This post hangs a crimping tool from a press, passes on up to 20 kN downward and sets the crimp height. Turning it in the tool's ram moves both punches.

All heights are measured down from the press ram's pressing face.

- Press: a T-slot 22 mm wide and 7 mm high. Below it, lips 14 mm apart reach down to 12.5 mm. The trade's standard post has a 21 mm head on a 13.5 mm neck.
- Upper dial, 15.8 to 21.8 mm: bore 12 mm, with an M3 set screw at mid-height. It turns the post.
- Lower dial, 22.8 to 28.8 mm: a nut, M12 × 1, that runs on the post.
- Tool ram: its top is at 29.8 mm, with an M12 × 1 thread 14 mm deep.

The tool is oiled daily and changed by hand. One per machine makes 120 a year.

The whole crimping force goes through this one turned piece, so its thinnest section decides the steel. That is the 10.5 mm groove where the thread runs out: 20,000 / 86.6 = 231 MPa. S235 would be at its yield point, so the post is 42CrMo4. The 13.5 mm neck sees 140 MPa.

Head and neck are round, so the post can turn in the T-slot while the height is set. The head is 6.9 mm high in the 7 mm slot, which leaves 0.1 mm of lost motion when the press reverses.

Below the neck a 21 mm collar stops the upper dial from sliding up. It stays 0.5 mm under the slot's lips. The dial sits on an 11.95 mm seat, where a small milled flat takes its set screw, so that the dial turns the post without slipping.

The M12 × 1 thread carries the lower dial and reaches 12 mm into the tool ram, one diameter. The post is nickel-plated.

The model, in FreeCAD:

```python
"""Ram post, head up. The press ram's pressing face, from which the brief measures down, is at z = RAM_FACE = 125.8."""

import FreeCAD as App
import Part
from FreeCAD import Vector

PLAY = 0.05
RAM_STROKE = 30
SHUT_HEIGHT = 135.8


def turn(profile):
    """Revolves corners (diameter, position along the axis)."""
    corners = [Vector(diameter / 2, 0, z) for diameter, z in profile]
    face = Part.Face(Part.makePolygon(corners + corners[:1]))
    return face.revolve(Vector(0, 0, 0), Vector(0, 0, 1), 360)


def stepped(start, *steps, edge):
    """Profile of a shaft from (diameter, end) steps; edge chamfers both ends."""
    corners, at = [], start
    for diameter, end in steps:
        corners += [(diameter, at), (diameter, end)]
        at = end
    first, last = corners[0][0], corners[-1][0]
    corners = [(first - 2 * edge, start), (first, start + edge), *corners[1:-1], (last, at - edge), (last - 2 * edge, at)]
    return [(0, start), *corners, (0, at)]


def relief(d, pitch):
    """Diameter and width of the groove in which a thread runs out."""
    return round(d - 1.5 * pitch, 1), 2 * pitch


BOLSTER_Z = (-60, -40)
T_SLOT = (14, 22, 7)
RAM_FACE = BOLSTER_Z[1] + SHUT_HEIGHT + RAM_STROKE
TOOL_RAM_Z = (37, 96)
DIAL = (44, 6)
POST_THREAD = (12, 1)
POST_TIP = TOOL_RAM_Z[1] - 12
DIAL_PLAY = 1
DIAL_FLAT = POST_THREAD[0] / 2 - 0.5
POST_COLLAR, POST_HEAD = (TOOL_RAM_Z[1] + 2 * (DIAL_PLAY + DIAL[1]), RAM_FACE - 13), RAM_FACE - T_SLOT[2] + 0.1
POST_SEAT = POST_COLLAR[0] - DIAL[1]

d, pitch = POST_THREAD
neck, width = relief(d, pitch)
part = turn(stepped(
    POST_TIP,
    (d, POST_SEAT - width),  # M12 x 1
    (neck, POST_SEAT),
    (d - PLAY, POST_COLLAR[0]),
    (21, POST_COLLAR[1]),
    (13.5, POST_HEAD),
    (21, RAM_FACE),
    edge=0.5,
))
# for the dial's set screw
part = part.cut(Part.makeBox(d, d - DIAL_FLAT, 4, Vector(-d / 2, -d, POST_SEAT + DIAL[1] / 2 - 2)))

result = part
Part.show(result)
```
